- Body shell on the robot's upper frame, used as chest and as back: 100,000 a year.
- Datum: frame top, on the robot's middle. Sizes are sideways, forward, up.
- Frame pegs: 3.08 mm across, 3 mm high, at ±32, 19.5. Frame tab: 5.4 x 1.6 mm, 3.6 mm high, at 0, 35.
- It must hold two arms. Their shoulders are round bars 9.4 mm wide, centred ±23 sideways and 2.1 up, with inner ends at 24.9 forward. Each has a lug on top, 4 mm wide, 1.4 mm long and 1.2 mm high, at that inner end.
- On the back, a 0.9 mm lead runs from each shoulder inward to the neck, 19.5 forward and 2.9 up.
- A badge plugs into the front with a 3.28 mm square peg.
- The head's underside is 13 up.
- Fitted from above, after the arms, without tools.

Since the chest goes on last and from above, it can lock the arms as it lands. Two saddles arch over the shoulders with 0.1 mm of room and 1.4 mm of wall. A hole in each takes the arm's lug, so the arm can't pull outward.

Two ears, 3 mm thick, press onto the frame's pegs with six-sided sockets 3.0 mm across flats. A round peg crushes the flats and doesn't split the ear. A loop at the front drops over the tab and steadies the lower edge.

It is an ABS moulding with 1.4 mm walls, open below and behind. The front leans back 35°, and its middle panel stands 0.4 mm proud to carry the badge. Because of that slope the mould's halves can meet in the badge's 3.2 mm square hole, which saves a side core. Openings 5.1 mm high beside the shoulders pass the leads. The top reaches 12.5 mm, under the head's 13.

The model, in CadQuery:

```python
"""Chest. It plugs onto the upper frame, and its saddles hold the arms by their lugs.

Here the frame's top is at z = 40.5, and forward is -y."""

from math import cos, radians, sin, tan
import cadquery as cq

SIDES = (-1, 1)
WALL = 1.4
DRAFT = 1.0
RELIEF = 20.0  # sides of low, raised details
LAND = 3.0  # a face as low as this needs no draft
PLAY = 0.2  # running and slip fits, on the diameter
GAP = 0.1  # between pieces that only pass or cover each other
LEAD = 0.3  # lead-in chamfers
FRAME_R = 39.7
FRAME_TOP = 40.5
ARM_X = 23.0
ARM_W = 9.4
SHOULDER_Z, SHOULDER_END = 42.6, 24.9
ARM_HIGH = SHOULDER_Z + ARM_W / 2
ARM_LUG_W, ARM_LUG_L, ARM_LUG_H = 4.0, 1.4, 1.2
CHEST_FRONT, CHEST_REAR, CHEST_X, CHEST_TOP, CHEST_BROW_Z = 31.8, 13.5, 19.5, 52.0, 49.8
CHEST_SLOPE, CHEST_BROW_SLOPE, CHEST_SWEEP, CHEST_CORNER_SWEEP, CHEST_CORNER_SLOPE = 35.0, 55.0, 13.0, 50.0, 10.0
CHEST_PANEL_X, CHEST_FACET_X, CHEST_SIDE_Z = 7.7, 12.8, 48.8
CHEST_STEP, CHEST_HOLLOW = 0.4, 1.2  # the middle panel stands proud, and the top is sunk under the chin
DUCT_Y, DUCT_TOP = (16.6, 22.5), 45.6  # the lead's way from the shoulder to the neck
SADDLE_R, SADDLE_FRONT, SADDLE_REAR, CUFF_R, CUFF_L = 6.2, 28.2, 15.0, 5.8, 0.8
EAR_X, EAR_Y, EAR_D, EAR_H, EAR_PEG_D = 32.0, 19.5, 6.2, 3.0, 3.0
LOOP_W, LOOP_FRONT, LOOP_H, LOOP_R = 9.0, 37.6, 1.6, 1.0
TAB_W = 5.4
TAB_T = 1.6
TAB_Y = 35.0
CHEST_LUG_X, CHEST_LUG_Y, CHEST_LUG_W, CHEST_LUG_L, CHEST_LUG_H = 11.0, 18.0, 5.0, 6.0, 1.0
BADGE_UP = 6.2
BADGE_BUTTON = (2.8, 0.0)
BADGE_PEG = 3.2  # square, behind the button


def block(x0, x1, y0, y1, z0, z1, angle=0):
    """A rectangle drawn up from z0 to z1, narrowing toward z1."""
    return (
        cq.Workplane("XY", origin=((x0 + x1) / 2, (y0 + y1) / 2, z0))
        .rect(abs(x1 - x0), abs(y1 - y0))
        .extrude(z1 - z0, taper=angle)
    )


def pad(w, h, x, y, z0, z1):
    return block(x - w / 2, x + w / 2, y - h / 2, y + h / 2, z0, z1)


def socket(d, height):
    """Six-sided, so that a round peg crushes its flats and doesn't split it; the mouth has a lead-in."""
    r = d / 2
    lead_in = (
        cq.Workplane("XZ")
        .polyline([(0, 0), (r + LEAD, 0), (r - GAP, LEAD + GAP), (0, LEAD + GAP)])
        .close()
        .revolve(360, (0, 0, 0), (0, 1, 0))
    )
    return (
        cq.Workplane("XY")
        .polygon(6, d / cos(radians(30)))
        .extrude(height)
        .rotate((0, 0, 0), (0, 0, 1), 30)
        .union(lead_in)
    )


def trim(body, origin, normal):
    """Takes off all that lies beyond a plane."""
    return body.cut(cq.Workplane(cq.Plane(origin, normal=normal)).rect(200, 200).extrude(100))


def leaning(sweep, slope):
    """Normal of a chest facet that is swept round by sweep and leans back by slope."""
    return cq.Vector(sin(radians(sweep)), -cos(radians(sweep)), tan(radians(slope))).normalized()


def chest_body(inset, half, swept):
    """The faceted middle of the chest, or without its swept facets the panel on it; set in, it is open to the rear."""
    facet_y = -CHEST_FRONT + (CHEST_FACET_X - CHEST_PANEL_X) * tan(radians(CHEST_SWEEP))
    brow_y = -CHEST_FRONT + (CHEST_BROW_Z - FRAME_TOP) * tan(radians(CHEST_SLOPE))
    facets = [((0, -CHEST_FRONT, FRAME_TOP), leaning(0, CHEST_SLOPE)), ((0, brow_y, CHEST_BROW_Z), leaning(0, CHEST_BROW_SLOPE))]
    for i in SIDES if swept else ():
        facets.append(((i * CHEST_PANEL_X, CHEST_STEP - CHEST_FRONT, FRAME_TOP), leaning(i * CHEST_SWEEP, CHEST_SLOPE)))
        facets.append(((i * CHEST_PANEL_X, CHEST_STEP + brow_y, CHEST_BROW_Z), leaning(i * CHEST_SWEEP, CHEST_BROW_SLOPE)))
        facets.append(((i * CHEST_FACET_X, facet_y, FRAME_TOP), leaning(i * CHEST_CORNER_SWEEP, CHEST_CORNER_SLOPE)))
        facets.append(((i * CHEST_X, 0, CHEST_SIDE_Z), leaning(i * 90, 45)))
    chin, top = CHEST_LUG_X - CHEST_LUG_W / 2 + inset, CHEST_TOP - inset
    body = block(inset - half, half - inset, -LOOP_FRONT, 2 * inset - CHEST_REAR, FRAME_TOP, top, DRAFT)
    for point, normal in facets:
        body = trim(body, cq.Vector(*point) - normal * inset, normal)
    floor = chin - CHEST_HOLLOW * tan(radians(RELIEF))
    hollow = (
        cq.Workplane("XZ")
        .polyline([(-chin, top), (-floor, top - CHEST_HOLLOW), (floor, top - CHEST_HOLLOW), (chin, top)])
        .close()
        .extrude(LOOP_FRONT)
    )
    return body.cut(hollow)


def saddle(x, r, y0, y1):
    """An arch over an arm's shoulder."""
    return (
        cq.Workplane("XZ")
        .moveTo(x - r, FRAME_TOP - r)
        .lineTo(x - r, SHOULDER_Z)
        .threePointArc((x, SHOULDER_Z + r), (x + r, SHOULDER_Z))
        .lineTo(x + r, FRAME_TOP - r)
        .close()
        .extrude(FRAME_R, both=True)
        .intersect(block(x - 2 * r, x + 2 * r, y0, y1, FRAME_TOP, CHEST_TOP, DRAFT))
    )


BADGE_PLANE = cq.Plane((0, -CHEST_FRONT, FRAME_TOP), (1, 0, 0), leaning(0, CHEST_SLOPE))

chest_lug = cq.Sketch().rect(CHEST_LUG_W, CHEST_LUG_L).vertices().fillet(CHEST_LUG_H)

chest = chest_body(0, CHEST_X + PLAY, swept=True).union(chest_body(0, CHEST_PANEL_X + LEAD, swept=False))
for i in SIDES:
    ear = (
        cq.Workplane("XY", origin=(i * (ARM_X + EAR_D / 2 + EAR_X) / 2, -EAR_Y, FRAME_TOP))
        .slot2D(EAR_X - ARM_X + EAR_D / 2, EAR_D)
        .extrude(EAR_H)
    )
    lug = (
        cq.Workplane("XY", origin=(i * CHEST_LUG_X, -CHEST_LUG_Y, CHEST_TOP))
        .placeSketch(chest_lug)
        .extrude(CHEST_LUG_H, taper=RELIEF)
    )
    chest = (
        chest.union(saddle(i * ARM_X, SADDLE_R, CUFF_L - SADDLE_FRONT, -SADDLE_REAR))
        .union(saddle(i * ARM_X, CUFF_R, -SADDLE_FRONT, -SHOULDER_END))
        .union(ear)
        .union(lug)
    )
loop = block(-LOOP_W / 2, LOOP_W / 2, -LOOP_FRONT, LAND - CHEST_FRONT, FRAME_TOP, FRAME_TOP + LOOP_H)
chest = chest.union(loop.edges("|Z").fillet(LOOP_R))

chest = chest.cut(chest_body(WALL, CHEST_X + PLAY, swept=True))
for i in SIDES:
    lug_hole = pad(
        ARM_LUG_W + 2 * PLAY,
        ARM_LUG_L + PLAY,
        i * ARM_X,
        -SHOULDER_END - ARM_LUG_L / 2,
        ARM_HIGH - ARM_LUG_H - GAP,
        SHOULDER_Z + SADDLE_R,
    )
    duct = block(i * (CHEST_X - LAND), i * ARM_X, -DUCT_Y[0], -DUCT_Y[1], FRAME_TOP, DUCT_TOP, DRAFT)
    chest = (
        chest.cut(saddle(i * ARM_X, ARM_W / 2 + GAP, -SADDLE_FRONT - WALL, -SADDLE_REAR - WALL))
        .cut(lug_hole)
        .cut(duct)
        .cut(socket(EAR_PEG_D, EAR_H).translate((i * EAR_X, -EAR_Y, FRAME_TOP)))
    )
chest = chest.cut(pad(TAB_W + PLAY, TAB_T + PLAY, 0, -TAB_Y, FRAME_TOP, FRAME_TOP + LOOP_H))
badge_hole = (
    cq.Workplane(BADGE_PLANE)
    .center(BADGE_BUTTON[0], BADGE_UP + BADGE_BUTTON[1])
    .rect(BADGE_PEG, BADGE_PEG)
    .extrude(-WALL - CHEST_STEP)
)
chest = chest.cut(badge_hole)

result = chest
```
